A chair's foot ring is locked on its column by an M8 × 35 hexagon-head screw, and this is the handle that the user turns, with about 2 N m and no tools. Measured outward from the column's axis, the clamped screw's tip bears at 26.8 mm and its threaded bush ends at 43.6 mm; the screw's head is 13 mm across flats and 5.3 mm high, and 22 mm wide spokes run out 45 degrees to either side. Shoes and hands touch the handle indoors, and 20,000 are made a year.

The user needs a grip for 2 N m that stays clear of the bush and the spokes. A 40 mm knob, 22 mm high, does that in the gap between two spokes.

It is moulded in PA6-GF30 directly over the screw, whose hexagon head keys it against turning. The plastic is 3.2 mm thick over the head and reaches 13.5 mm along the shank. That leaves 21.5 mm of thread free, so the clamped knob stops 4.7 mm short of the bush and can't bottom on it.

A solid knob would sink and cool slowly. This one is a cup, with a 3 mm floor, a rim 3.8 mm thick and a separate core round the screw. The open side faces the column, and the hand meets the closed face with its 2 mm rounded edge.

Six flutes give the fingers a hold and leave about 2 mm of rim. The sides and flutes taper, so the knob leaves the mould.

The model, in CadQuery:

```python
"""Clamp knob. z = 0 is the closed face, and z runs toward the column, whose axis is at z = 70.3 when the knob is clamped."""

import math

import cadquery as cq

CLAMP_D, CLAMP_H, STUD_SUNK = 40, 22, 15


def turned(*points):
    """A solid of revolution about z, from (radius, height) corners."""
    return cq.Workplane("XZ").polyline(points).close().revolve(360, (0, 0, 0), (0, 1, 0))


def fluted_cup(d, height, floor, flutes):
    cup = turned(
        (0, 0), (d / 2 - 0.5, 0), (d / 2, height), (d / 2 - 3.8, height), (d / 2 - 4.2, floor), (0, floor)
    )
    cup = cup.edges("<Z").fillet(2)
    cone = cq.Solid.makeCone(6.2, 5.7, height)
    cones = (
        cq.Workplane("XY")
        .polarArray(d / 2 + 4, 180 / flutes, 360, flutes)
        .eachpoint(lambda loc: cone.moved(loc))
    )
    return cup.cut(cones)


def make_stud():
    stud = cq.Workplane("XY", origin=(0, 0, CLAMP_H - STUD_SUNK + 1.5))
    head = stud.polygon(6, 13 / math.cos(math.pi / 6)).extrude(-5.3)
    return head.union(stud.circle(4).extrude(STUD_SUNK))


knob = (
    fluted_cup(CLAMP_D, CLAMP_H, 3, 6)
    .union(turned((0, 2), (10.3, 2), (10, 11), (7.3, 14), (7, CLAMP_H), (0, CLAMP_H)))
    .cut(make_stud())
)

result = knob
```
